A coil spring in the roof of a pipe wrench's housing presses down on the sliding jaw's shank. The wire would catch in the shank's thread, so a small piece has to ride between them.

The shank edge below has a thread of 5.5 mm pitch, with grooves 3.9 mm wide at the crests. It slides past by up to 96 mm, in both directions, under 78 N.

The coil stands square to the shank: 10 mm outside, 1.5 mm wire, 11 mm long at rest. Its far end sits 14 mm from the shank. The niche around your part is 20 mm along the shank and 17.5 mm across.

When the shank is pulled out, the piece must stay on the coil; when the shank returns, its rounded tail has to push the piece aside. There is grit, and little oil. 20,000 a year.

It has to slide over thread crests for years, so the surface matters more than the core: C10C steel, cold headed in one blow, then case hardened to about 58 HRC, 0.3 mm deep.

The coil leaves 3 mm above the shank, and that is the height of the head. The head is 13 mm across, wide enough to seat the coil and still clear of the niche.

The riding face is a small flat inside a 30-degree cone. They would meet at 5 mm diameter; after a 2 mm rounding the flat is a little over 3.9 mm, so it only just bridges a groove. The rounding and the cone lift the button over the next crest, and over the shank's tail when that comes back in.

A stem 7.2 mm across and 2.5 mm long presses into the coil's 7 mm bore, and that grip holds the button when the shank is out.

The model, in CadQuery:

```python
"""Spring button."""

from math import radians, tan
import cadquery as cq

COIL_D = 10
COIL_WIRE = 1.5
BUTTON_D, BUTTON_H, BUTTON_FLAT, BUTTON_SLOPE = 13, 3, 5, 30  # the flat bridges a groove of the thread
STEM_D, STEM_L = COIL_D - 2 * COIL_WIRE + 0.2, 2.5


def outline(points):
    """A sketch through points: (x, y, r) is a corner rounded by r."""
    corners = [(x, y) for x, y, r in points]
    sketch = cq.Sketch().polygon(corners + corners[:1])
    for x, y, r in points:
        if r:
            sketch = sketch.reset().vertices(cq.selectors.NearestToPointSelector((x, y, 0))).fillet(r)
    return sketch.reset()


def button_profile():
    """Half the section, as (r, z, corner radius); z = 0 rides on the shank."""
    cone = (BUTTON_D - BUTTON_FLAT) / 2 * tan(radians(BUTTON_SLOPE))
    top = BUTTON_H + STEM_L
    return [(0, 0, 0), (BUTTON_FLAT / 2, 0, 2), (BUTTON_D / 2, cone, 0.3), (BUTTON_D / 2, BUTTON_H, 0.3), (STEM_D / 2, BUTTON_H, 0),
            (STEM_D / 2, top, 0.5), (0, top, 0)]


button = (
    cq.Workplane("XZ")
    .placeSketch(outline(button_profile()))
    .revolve(360, (0, 0, 0), (0, 1, 0))
)

result = button
```
